- Handle of a USB-A plug on a 3.6 mm PVC-jacketed lead, pushed in and pulled out of servers by hand.
- Datum: the grip's front face, y to the rear; 12 of the metal shell stays free in front.
- Shell 12 x 4.5, reaching y = 6.8. It has four pockets, two above and two below, each 3 x 2.5 and 1.5 deep, at x = ±2.8, y = 3.4.
- A metal can continues the shell's section to y = 11.5, narrows to y = 16, and ends in a 4.2 crimp collar at y = 20.5.
- Adjacent USB plugs leave 16 x 8.
- A pull of 40 N on the grip must reach the shell.
- The lead bends sharply behind the plug in daily use. 10,000 a year.

With 16 x 8 mm available, the grip is 15.5 x 7.6 mm, which leaves 1.55 mm of material above and below the shell. It is soft PVC, shot round the wired plug, so it bonds to the jacket and needs no fastening.

PVC alone may not hold on smooth metal, so it fills the four pockets. The resulting keys have 4 x 3 x 2.5 = 30 mm² in shear, and 40 N gives 1.3 MPa.

Round the can's collar, the body narrows to 10.4 mm and then steps out to a 14 mm flange, 3 mm thick, which gives fingers an edge to pull on. A 10 mm boot follows, tapering from 7.4 to 7 mm. Staggered slots cut it on three levels, so it bends with the lead instead of ending the stiff part abruptly. The sides have 1.5° of draft from a parting plane through the lead's axis. The panel in the top leaves 1.25 mm.

The part in FreeCAD (millimetres):

```python
"""USB grip."""

import math

import FreeCAD as App
import Part
from FreeCAD import Vector

DRAFT = 1.5
USB_LEAD_D = 3.6
A_SHELL = (12, 4.5)
A_SHELL_T = 0.3
A_OUT = 12
A_IN = 6.8
A_WINDOW_PITCH = 5.6
A_KEY, A_KEY_DEEP = (3, 2.5), 1.5  # four pockets through the shell into the insulator key the grip
A_CAN_Y, A_FAN_Y, A_CRIMP_L = 11.5, 16, 4.5  # the rear can screens the joints, and its collar is crimped on braid and jacket
GRIP_PLAN, GRIP_H = [(7.75, 0), (7.75, 13.5), (5.2, 19.5), (5.2, 22), (7, 22), (7, 25)], 7.6
GRIP_PANEL, GRIP_PANEL_Y, GRIP_PINS = (10, 13), 9.5, (7.6, 11)
BOOT, BOOT_SLOTS, PANEL_SUNK = (7.4, 7, 10), 3, 0.3  # boot: root and end diameter, length

ORIGIN, Y, Z = Vector(0, 0, 0), Vector(0, 1, 0), Vector(0, 0, 1)


def across(wire, y):
    """The flat wire stood square to the leads at y."""
    wire.Placement = App.Placement(Vector(0, y, 0), App.Rotation(Vector(1, 0, 0), 90))
    return wire


def oblong(size, r):
    x, y = size[0] / 2 - r, size[1] / 2 - r
    arcs = [
        Part.makeCircle(r, Vector(cx, cy, 0), Z, start, start + 90)
        for cx, cy, start in ((x, y, 0), (-x, y, 90), (-x, -y, 180), (x, -y, 270))
    ]
    edges = []
    for arc, following in zip(arcs, arcs[1:] + arcs[:1]):
        side = Part.LineSegment(arc.Vertexes[-1].Point, following.Vertexes[0].Point)
        edges += [arc, side.toShape()]
    return Part.Wire(edges)


def usb_keys():
    width, length = A_KEY
    return Part.makeCompound([
        Part.makeBox(
            width, length, 2 * A_KEY_DEEP,
            Vector(x - width / 2, A_IN / 2 - length / 2, z - A_KEY_DEEP),
        )
        for x in (-A_WINDOW_PITCH / 2, A_WINDOW_PITCH / 2)
        for z in (-A_SHELL[1] / 2, A_SHELL[1] / 2)
    ])


def can_body():
    full = across(oblong(A_SHELL, 0.5), A_CAN_Y)
    neck = across(oblong((A_SHELL[1], A_SHELL[1]), 2), A_FAN_Y)
    body = Part.makeLoft([full, neck], True, True)
    collar = Part.makeCylinder(
        USB_LEAD_D / 2 + A_SHELL_T, A_FAN_Y + A_CRIMP_L - A_CAN_Y, Vector(0, A_CAN_Y, 0), Y
    )
    return body.fuse(collar)


def wired_usb_plug():
    """The shell, can and jacket that a USB-A grip is shot round."""
    shell = Part.Face(across(oblong(A_SHELL, 0.5), -A_OUT)).extrude(Vector(0, A_OUT + A_CAN_Y, 0))
    jacket = Part.makeCylinder(USB_LEAD_D / 2, 50 - A_FAN_Y, Vector(0, A_FAN_Y, 0), Y)
    return shell.cut(usb_keys()).fuse(can_body()).fuse(jacket)


def drafted_slab(plan, height):
    """A slab of the given half outline at mid height, drafted and chamfered toward top and bottom."""
    draft = math.radians(DRAFT)
    top = height / 2
    chamfer_z = top - 0.5 * math.cos(draft)
    levels = [  # inset from the outline, height
        (0, 0),
        (chamfer_z * math.tan(draft), chamfer_z),
        (top * math.tan(draft) + 0.5, top),
    ]
    outline = [Vector(x, y, 0) for x, y in plan] + [Vector(-x, y, 0) for x, y in plan[::-1]]
    count = len(outline)
    inward = [Z.cross(outline[(i + 1) % count] - outline[i]).normalize() for i in range(count)]

    faces, corners = [], []
    for i, p in enumerate(outline):
        before, after = inward[i - 1], inward[i]
        if before.cross(after).z > 0:
            miter = (before + after) * (1 / (1 + before.dot(after)))
            line = [p + miter * inset + Z * z for inset, z in levels]
            corners.append((line, line, []))
        else:
            # the draft runs round an inner corner as a cone
            first = [p + before * inset + Z * z for inset, z in levels]
            last = [p + after * inset + Z * z for inset, z in levels]
            turn = math.degrees(before.getAngle(after))
            for a, b in zip(first, first[1:]):
                faces += Part.LineSegment(a, b).toShape().revolve(p, Vector(0, 0, -1), turn).Faces
            middle = p + (before + after).normalize() * levels[-1][0] + Z * top
            corners.append((first, last, [Part.Arc(first[-1], middle, last[-1]).toShape()]))

    rim = []
    for i in range(count):
        a, b = corners[i][1], corners[(i + 1) % count][0]
        for k in range(len(levels) - 1):
            faces.append(Part.Face(Part.makePolygon([a[k], b[k], b[k + 1], a[k + 1], a[k]])))
        rim += corners[i][2] + [Part.LineSegment(a[-1], b[-1]).toShape()]
    faces.append(Part.Face(Part.Wire(rim)))

    half = Part.makeCompound(faces)
    return Part.Solid(Part.Shell(half.Faces + half.mirror(ORIGIN, Z).Faces))


def grip_body(plan, height, boot_size, panel, panel_y, pins):
    """A flat grip of the given half outline, with a sunk panel and two pin holes on top and a slotted boot behind."""
    back, (boot_d, end_d, boot_l) = plan[-1][1], boot_size
    profile = Part.makePolygon([
        Vector(0, back - 1, 0),
        Vector(boot_d / 2, back - 1, 0),
        Vector(end_d / 2, back + boot_l - 0.5, 0),
        Vector(end_d / 2 - 0.5, back + boot_l, 0),
        Vector(0, back + boot_l, 0),
        Vector(0, back - 1, 0),
    ])
    boot = Part.Face(profile).revolve(ORIGIN, Y, 360)
    for k in range(BOOT_SLOTS):
        y = back + boot_l * (k + 0.7) / (BOOT_SLOTS + 0.7)
        start = Vector(0, y, 0)
        ribs = Part.makeBox(1.2, 1, 3 * boot_d, Vector(-0.6, y, -1.5 * boot_d))
        core = Part.makeCylinder(end_d / 2 - 0.7, 1, start, Y)
        slot = Part.makeCylinder(boot_d, 1, start, Y).cut(core).cut(ribs)
        slot.rotate(ORIGIN, Y, 90 * (k + 1))
        boot = boot.cut(slot)

    grip = drafted_slab(plan, height).fuse(boot)

    panel_outline = oblong(panel, 0.6)
    panel_outline.translate(Vector(0, panel_y, height / 2))
    sunk_panel = Part.Face(panel_outline).extrude(Vector(0, 0, -PANEL_SUNK))
    pin_holes = Part.makeCompound([
        Part.makeCylinder(0.5, 1, Vector(x, pins[1], height / 2 - 1))
        for x in (-pins[0] / 2, pins[0] / 2)
    ])
    return grip.cut(sunk_panel).cut(pin_holes)


grip = grip_body(GRIP_PLAN, GRIP_H, BOOT, GRIP_PANEL, GRIP_PANEL_Y, GRIP_PINS)

result = grip.cut(wired_usb_plug())
Part.show(result)
```
